- Sits between a clamp's steel head and its air cylinder, and keeps the rod's gland in the front cap.
- Datum: the rod line and the head's flat face.
- Gland: nose 31.95 mm in diameter and 16 mm long, then a shoulder of 35.95 mm that bears on this part. The nose must pass through and enter the head's pilot bore, which is only 7 mm deep.
- Air at 8 bar pushes the gland toward the head with about 560 N.
- Four M8 tie bolts on a 56.5 mm square run through, clamping with 15 kN in all.
- The front cap behind it is 76 mm square, and nothing should stand out beyond that.
- Quantity 3,000 a year; weld spatter and dust outside.

Thickness comes from the gland. Its 16 mm nose may enter the head by less than 7 mm, so the plate must be more than 9 mm thick. At 10 mm the nose reaches 6 mm in and cannot bottom.

The loads are small: 560 N on the shoulder's ring of about 160 mm² is 3.5 MPa. Aluminium 6061-T6 is ample and light.

The shape is flat with through holes, so it is laser cut from 10 mm sheet, which needs no tooling. Only the centre hole locates anything. It is bored afterwards to 32.0 mm, for 0.05 mm of play on the nose. A 0.5 mm chamfer on the cap's side leads the nose in and clears the corner at its shoulder.

The bolt holes are 8.5 mm, so the bolts clamp and don't fight the bore for position. The outline is 74.5 mm square with 9 mm corners, inside the cap's flats. The plate is tumbled and anodised.

The model, in CadQuery:

```python
"""Retainer plate."""

import cadquery as cq

LEAD = 0.5  # a lead-in
TIE_PITCH = 56.5
TIE_CLEAR = 8.5
PILOT_D = 32
PLATE_T, PLATE_W, CORNER_R = 10, 74.5, 9


plate = (
    cq.Workplane("XY")
    .rect(PLATE_W, PLATE_W)
    .extrude(PLATE_T)
    .edges("|Z")
    .fillet(CORNER_R)
    .faces(">Z")
    .workplane(origin=(0, 0, PLATE_T))
    .rarray(TIE_PITCH, TIE_PITCH, 2, 2)
    .hole(TIE_CLEAR)
    .faces(">Z")
    .workplane(origin=(0, 0, PLATE_T))
    .cskHole(PILOT_D, PILOT_D + 2 * LEAD, 90)
)

result = plate
```
